The thrust plate presses the inner pad of a truck brake with up to 169 kN and moves forward as the pads wear. Yearly need: 200,000.

Datum: the tappet's axis and the pad's back; depths run back from there.
- Spindle with M56 x 4 thread, full from 8.6 to 63.6 mm deep, its tip at 6.6. Its 81 mm rim lies at 69.6 mm. The plate winds back 2 mm, to stop on the rim, and forward 48 mm.
- Two 12 mm guide pins, fixed in the plate at 57 mm to each side and 32 mm up, run back into the housing and stop rotation. Winding brings 35 Nm. Bush collars there end 20 mm deep.
- Two 10 mm pins, 45 mm to each side on the axis' level, locate the pad.
- A rubber bellows has a 6 mm wide bead with a 65.4 mm bore, 18 to 24 mm deep. Behind it the housing's throat is 100 mm wide.

The front sees salt, dust and pad heat; grease behind the bellows must stay in.

Thread length decides the sleeve. It reaches 67.6 mm back, 2 mm short of the spindle's rim, so that 11 mm of thread still engage after 48 mm of advance: 183 MPa in shear at 169 kN. That needs 42CrMo4, quenched and tempered: it then yields at 650 MPa or more, about 375 MPa in shear. The sleeve is 69 mm outside, which leaves a 6.5 mm wall round the thread, and 5.5 mm under the bellows' groove.

The threaded bore is blind, with a 4 mm floor that keeps dirt out. Wound fully back, the spindle's tip stops 0.6 mm short of it. A 6 mm relief lets a thread mill or a turning tool run out. A tap won't do: even a bottoming tap's lead takes 6 to 8 mm, and it would meet the floor before the thread is full.

A raised face, about 121 mm wide and 67 mm high, spreads the load on the pad and covers the bore all round. Two ears, 12 mm thick, hold the guide pins; at 17 mm deep they clear the bush collars by 1 mm when wound back. A groove of 67 mm diameter takes the bellows' bead, with a collar in front of it.

The plate is forged, quenched and tempered, turned, threaded, reamed for its four pins and zinc plated.

The part in FreeCAD (millimetres):

```python
"""Thrust plate."""

from math import radians, sin, tan
import FreeCAD as App
import Part
from FreeCAD import Vector

DISC_T = 45
CLEARANCE, LINING_T, PLATE_T = 1, 22, 8
PAD_BACK = (DISC_T + CLEARANCE) / 2 + LINING_T + PLATE_T
TAPPET_Z = 173  # the friction radius
PAD_PIN_Y = 45
PAD_PIN_D = 10
PIVOT_X = -157.5
ECCENTRIC = 5
SWING = 25
ROLLER_D = 22
UNDERSIZE = 0.03
STROKE = 2 * ECCENTRIC * sin(radians(SWING))
BLOCK_X = PIVOT_X - STROKE / 2 + ROLLER_D / 2
BLOCK_T = 20
SPINDLE_X = BLOCK_X + BLOCK_T
SPINDLE_D = 56
RIM_T = 6
RETRACT = 2
SLEEVE_R, SLEEVE_L = 34.5, -PAD_BACK - (SPINDLE_X + RIM_T + RETRACT)
FACE_T, FACE_HALF, THRUST_T, THRUST_FLOOR = 5, 34, 17, 4  # the raised face closes the thread's bore all round
GUIDE_Y = 57
GUIDE_Z = 205
GUIDE_D = 12


def mirrored(half):
    """A whole outline from the half with positive first coordinates."""
    return half + [(-u, *rest) for u, *rest in reversed(half) if u]


def outline(points, z, inset=0):
    """A wire through the points, with rounded corners; the third number is that corner's own radius."""
    up = Vector(0, 0, 1)
    corners = [Vector(u, v, z) for u, v, r in points]
    arcs = []
    for i, (u, v, r) in enumerate(points):
        before = (corners[i] - corners[i - 1]).normalize()
        after = (corners[(i + 1) % len(corners)] - corners[i]).normalize()
        n1, n2 = up.cross(before), up.cross(after)  # both point into the outline
        side = 1 if before.cross(after).z > 0 else -1  # -1 at a hollow corner
        centre = corners[i] + (n1 + n2) * (side * r / (1 + n1.dot(n2)))
        reach = inset - side * r
        middle = (n1 + n2).normalize()
        arcs.append((centre + n1 * reach, centre + middle * reach, centre + n2 * reach))
    edges = []
    for arc, following in zip(arcs, arcs[1:] + arcs[:1]):
        edges.append(Part.Arc(*arc).toShape())
        edges.append(Part.LineSegment(arc[2], following[0]).toShape())
    return Part.Wire(edges)


def drafted(points, z, height, draft):
    """A solid that rises from the outline at z and narrows by the draft angle."""
    inset = height * tan(radians(draft))
    return Part.makeLoft([outline(points, z), outline(points, z + height, inset)], True, True)


def turned(profile):
    """A solid of revolution about z from (r, z) points."""
    wire = Part.makePolygon([Vector(r, 0, z) for r, z in profile + profile[:1]])
    return Part.Face(wire).revolve(Vector(0, 0, 0), Vector(0, 0, 1), 360)


THREAD_R, RELIEF = SPINDLE_D / 2, 6


def thrust_forging(draft=7):
    """The plate with its ears and the raised face that meets the pad at z = 0."""
    ear = GUIDE_Z - TAPPET_Z
    parting = -(FACE_T + THRUST_T) / 2
    half = drafted(
        mirrored([(30, -39, 30), (66, -18, 20), (GUIDE_Y + 12, ear + 12, 11), (GUIDE_Y - 12, ear + 12, 11), (34, 39, 10)]),
        parting, (THRUST_T - FACE_T) / 2, draft,
    )
    plate = half.fuse(half.mirror(Vector(0, 0, parting), Vector(0, 0, 1)))
    raised = drafted(
        mirrored([(28, -FACE_HALF, 25), (61, -15, 16), (61, 24, 16), (28, FACE_HALF, 25)]),
        -FACE_T, FACE_T, draft,
    )
    return plate.fuse(raised)


SLEEVE_END, BOOT_GROOVE = -SLEEVE_L, (SLEEVE_R - 1, -THRUST_T - 7, -THRUST_T - 1)  # radius, from and to
COLLAR_R = SLEEVE_R + 3.5
SLEEVE = [(0, -THRUST_T), (COLLAR_R, -THRUST_T), (COLLAR_R, BOOT_GROOVE[2]), BOOT_GROOVE[::2], BOOT_GROOVE[:2], (SLEEVE_R, BOOT_GROOVE[1]),
          (SLEEVE_R, SLEEVE_END + 1), (SLEEVE_R - 1, SLEEVE_END), (0, SLEEVE_END)]

plate = (
    thrust_forging()
    .fuse(turned(SLEEVE))
    .cut(turned([(0, -THRUST_FLOOR), (THREAD_R + 0.5, -THRUST_FLOOR), (THREAD_R + 0.5, -THRUST_FLOOR - RELIEF), (THREAD_R, -THRUST_FLOOR - RELIEF), (THREAD_R, SLEEVE_END), (0, SLEEVE_END)]))
)
for y, z, d in ((GUIDE_Y, GUIDE_Z - TAPPET_Z, GUIDE_D), (PAD_PIN_Y, 0, PAD_PIN_D)):
    for side in (y, -y):
        plate = plate.cut(Part.makeCylinder((d - UNDERSIZE) / 2, THRUST_T + 2, Vector(side, z, -THRUST_T - 1)))

result = plate.removeSplitter()
Part.show(result)
```
